Please design the centre of a folding tripod for a garden water toy, 100,000 a year. Datum: its upright axis at pivot height.

Three arms stand 120 degrees apart. Each has a tongue 16.7 mm wide, rounded 12.9 mm about a level 9.5 mm pin, 41 mm out. The pin's 12 mm ends are countersunk at 90 degrees and sit 25 mm apart. Arms fold down 96 degrees from level, where the inner end of each arm's lower rail must land on the centre; with the arm level, that end lies 15 mm out from the pin and 15 below it. Raised rear arms press inward 20.5 mm from the axis, 5 to 13 mm above the pins, with 1.6 N·m each.

The front arm has a sprung tooth, 12.6 mm wide. Its flanks, 94 degrees apart, meet 20.3 mm from the pin in a 0.7 mm radius. It can retreat 1.4 and must hold 2.5 N·m in three settings 10 degrees apart, the middle one with the arm 2 degrees above level. Below the tooth, the arm's nose reaches 15.5 mm inward of the pin and 11.2 below it.

The toy's body enters from above: a 28 mm plug, 30 long, its shoulder 26 above datum. Two lugs, 6 and 9 mm wide and 4 high, reach 16.9 mm radius, 4.1 below the shoulder. Locked, the 6 mm lug points to the front arm and the 9 mm lug to the rear. It must lock by hand, one way round. Sun and wet grass.

Three forks, a toothed rack and a twist lock in one piece call for moulding, and ASA stands the sun.

The middle is a 39.6 mm barrel with a wall of about 2.2 mm. Its 4 mm top flange has two unlike notches, so the plug enters one way. A 45 degree turn takes the lugs under the flange, past click ribs and against stops.

Each fork is 16.8 mm wide between 4.1 mm cheeks. A flat wall 20.5 mm from the axis carries the raised arm's heel, and ribs below it stop the folded arm. In the front fork stand three V notches between crests 19 mm from the pin, so the rounded tooth retreats about 1 of its 1.4 mm. Holding 2.5 N·m at about 20 mm puts 125 N on a notch, which is why the rack is solid with the barrel. A slide forms it.

Pivot holes at 120 degrees would need slides at odd angles. They are drilled and countersunk in one jig instead, which also lines up both cheeks.

The part in build123d (millimetres):

```python
"""Hub."""

from math import asin, cos, degrees, radians, sin, sqrt, tan
from build123d import *

DRAFT, CORE_DRAFT = 1, 0.6
PLAY = 0.1  # a side, between mouldings that slip together
PIVOT_R = 41
LEG_ANGLES = (-90, 30, 150)  # front, right rear, left rear
HUB_D, HUB_BOTTOM, HUB_TOP = 39.6, -15, 26
HUB_BORE, HUB_FLANGE = 35, 4
LUG_R, LUG_IN, LUG_OUT, LUG_ROOT = 13, 8.4, 12.5, 20.5
PIVOT_D = 9.6
PIVOT_HEAD_D = 12
PLUG_D = 28
BAYONET_TURN, BAYONET_W, BAYONET_H, BAYONET_R = 45, (6, 9), 4, 16.9  # the rear lug is wider, so the body goes in one way only
CLICK_D, CLICK_R, CLICK_BEHIND = 3, 18, 2.6  # each lug's corner clicks 0.3 past its rib
NOTCH_PITCH, NOTCHES, NOTCH_R, CREST_R, RACK_HALF = 10, (-1, 0, 1), 20.3, 19, 6.5  # the front arm's detent rack
FOLD_RIB_IN, FOLD_RIB_OUT = 2.4, 5.4
FRONT_LIFT = 2
FOLD = 96
TOOTH_RAMP = 43
RAIL_START = 15
RAIL_OUT = 15


def outline(*corners):
    """A sketch through corners (x, y); a third number rounds that corner."""
    points = [corner[:2] for corner in corners]
    clockwise = sum((x1 - x0) * (y1 + y0) for (x0, y0), (x1, y1) in zip(points, points[1:] + points[:1])) > 0
    face = Face(Wire.make_polygon(points[::-1] if clockwise else points))
    for x, y, *radius in corners:
        if radius and radius[0]:
            face = face.fillet_2d(radius[0], [face.vertices().sort_by_distance((x, y, 0))[0]])
    return face


def oblong(x0, x1, y0, y1, radius=0):
    return outline((x0, y0, radius), (x1, y0, radius), (x1, y1, radius), (x0, y1, radius))


def disc(d, x=0, y=0):
    return Face(Wire.make_circle(d / 2, Plane((x, y, 0))))


def strip(points, width, radius=0):
    """A round-ended band along points, its bends rounded by radius."""
    path = Wire.make_polygon(points, close=False)
    for point in points[1:-1] if radius else ():
        path = path.fillet_2d(radius, [path.vertices().sort_by_distance((*point, 0))[0]])
    return Face(path.offset_2d(width / 2))


def polar(r, angle):
    return r * cos(radians(angle)), r * sin(radians(angle))


def spun(xy, angle):
    return tuple((spin(angle) * Pos(*xy)).position)[:2]


def spin(angle):
    return Rot(0, 0, angle)


ALONG_X = Plane.YZ
CORES = []  # every hollow in the order of cutting, with the way that its steel draws out


def faces_of(sketch):
    return [face for item in (sketch if isinstance(sketch, (list, tuple)) else [sketch]) for face in item.faces()]


def drafted(face, z0, z1, draft=DRAFT, edge=0):
    """A prism that has the sketch's size at z0 and narrows toward z1, where edge rounds it."""
    way = Vector(0, 0, 1 if z1 > z0 else -1)
    solid = Solid.extrude(Pos(0, 0, z0) * face, (0, 0, z1 - z0))
    if draft:
        solid = solid.draft([f for f in solid.faces() if abs(f.normal_at().Z) < 0.5], Plane((0, 0, z0), z_dir=way), draft)
    return solid.fillet(edge, solid.faces().sort_by(Axis((0, 0, 0), way))[-1].edges()) if edge > 0.2 else solid


def revolved(profile, on=Plane.XY, arc=360):
    """A profile of (r, z) turned about the plane's normal."""
    return on * Solid.revolve(Plane.XZ * outline(*profile), arc, Axis.Z)


def to_axis(profile):
    return [(0, profile[0][1]), *profile, (0, profile[-1][1])]


def pad(sketch, z0, z1, draft=DRAFT, edge=0, within=None):
    solids = [drafted(face, z0, z1, draft, edge) for face in faces_of(sketch)]
    add([part for solid in solids for part in (solid & within).solids()] if within else solids)


def pad_both(sketch, half, draft=CORE_DRAFT, edge=0, within=None):
    for side in (1, -1):
        pad(sketch, 0, side * half, draft, edge, within)


def core_out(tools, way):
    solids = [solid for tool in (tools if isinstance(tools, list) else [tools]) for solid in tool.solids()]
    CORES.extend((solid, Vector(way)) for solid in solids)
    add(solids, mode=Mode.SUBTRACT)


def pocket(sketch, mouth, floor, draft=CORE_DRAFT, edge=0, on=Plane.XY):
    core_out([on * drafted(face, mouth, floor, draft, edge) for face in faces_of(sketch)], on.z_dir * (1 if mouth > floor else -1))


def bore(profile, on=Plane.XY):
    """A round hollow; its profile of (r, z) runs from the mouth inward."""
    core_out(revolved(to_axis(profile), on), on.z_dir * (1 if profile[0][1] > profile[-1][1] else -1))


def lug_reach(radius, width):
    """How far a square-ended lug may stand out, for its corners to lie on that radius."""
    return sqrt(radius ** 2 - width ** 2 / 4)


def hub_blank():
    flange_z = HUB_TOP - HUB_FLANGE
    underside = (spin(-FOLD) * Pos(RAIL_START, -RAIL_OUT)).position.Y - 0.04  # where a folded arm's lower rail meets the ribs in its fork
    with BuildPart() as hub:
        pad(disc(HUB_D), 0, HUB_TOP, CORE_DRAFT, 1)
        pad(disc(HUB_D), 0, HUB_BOTTOM, CORE_DRAFT, 1)
        side_view = Plane.XZ * drafted(strip([(0, 0), (PIVOT_R, 0)], 2 * LUG_R), -2 * LUG_OUT, 2 * LUG_OUT, 0)
        reach = PIVOT_R + LUG_R + 1
        clevis = oblong(12, reach, -LUG_OUT, LUG_OUT) - oblong(LUG_ROOT, reach + 1, -LUG_IN, LUG_IN)
        for angle in LEG_ANGLES:
            pad_both(spin(angle) * clevis, LUG_R + 1, within=spin(angle) * side_view)
        # Detent rack in the front fork: V notches between blunt crests
        front_fork, flank = spin(LEG_ANGLES[0]) * Pos(PIVOT_R, 0), (NOTCH_R - CREST_R) / tan(radians(TOOTH_RAMP))
        aims = [180 + FRONT_LIFT + k * NOTCH_PITCH for k in NOTCHES]
        teeth = [spun(p, aim) for aim in aims for p in ((CREST_R, -flank), (NOTCH_R, 0), (CREST_R, flank))]
        rack = outline((-22.5, 6.2), (-LUG_ROOT - 0.1, 6.2), polar(CREST_R, aims[0] - 6), *teeth, polar(CREST_R, aims[-1] + 6),
                       (-LUG_ROOT - 0.1, -7.5), (-22.5, -7.5))
        add(front_fork * (Plane.XZ * drafted(rack, -LUG_IN, LUG_IN, 0) & ALONG_X * drafted(oblong(-RACK_HALF, RACK_HALF, -30, 30), -23, 0)))
        # Folding stops; those in the front fork are cut back for the arm's nose
        cut_back = Plane.XZ * drafted(outline((-22.5, -6), (-18.6, -6), (-15, -12.4), (-15, underside), (-22.5, underside)), -LUG_IN, LUG_IN, 0)
        for s in (1, -1):
            add(front_fork * (cut_back & ALONG_X * drafted(oblong(s * FOLD_RIB_IN, s * FOLD_RIB_OUT, -30, 30), -23, 0)))
            pad([spin(a) * Pos(PIVOT_R, 0) * oblong(-22.5, -14.2, s * FOLD_RIB_IN, s * FOLD_RIB_OUT) for a in LEG_ANGLES[1:]], 0, underside, CORE_DRAFT)
        # Bayonet socket: a flange with two notches, stop ribs and a click rib for each lug
        lugs = list(zip((270, 90), BAYONET_W))
        pocket(disc(HUB_BORE + 0.2), HUB_BOTTOM, flange_z)
        pad([spin(a + quarter) * oblong(PLUG_D / 2 + PLAY, HUB_BORE / 2 + 0.3, -w / 2 - PLAY - 2, -w / 2 - PLAY) for a, w in lugs for quarter in (0, 90)],
            flange_z + 1, 4, CORE_DRAFT)
        pad([disc(CLICK_D, *polar(CLICK_R, a + degrees(asin(w / 2 / BAYONET_R)) + CLICK_BEHIND)) for a, w in lugs],
            flange_z + 1, flange_z - BAYONET_H - 2, CORE_DRAFT)
        notches = [spin(a + BAYONET_TURN) * oblong(10, lug_reach(BAYONET_R, w) + 0.3, -w / 2 - 0.4, w / 2 + 0.4, 0.6) for a, w in lugs]
        pocket(disc(PLUG_D + 2 * PLAY + 0.1) + notches, HUB_TOP, flange_z)
        bore([(PLUG_D / 2 + 0.7, HUB_TOP), (PLUG_D / 2, HUB_TOP - 0.7)])
    return hub.part


with BuildPart() as hub:
    add(hub_blank())
    # Slides draw only square to each other, so the pivot holes are drilled and countersunk in one jig
    sink = (PIVOT_HEAD_D - PIVOT_D) / 2
    hole = [(PIVOT_HEAD_D / 2, LUG_OUT), (PIVOT_D / 2, LUG_OUT - sink), (PIVOT_D / 2, sink - LUG_OUT), (PIVOT_HEAD_D / 2, -LUG_OUT)]
    add([spin(a) * Pos(PIVOT_R, 0) * revolved(to_axis(hole), Plane.XZ) for a in LEG_ANGLES], mode=Mode.SUBTRACT)

result = hub.part
```
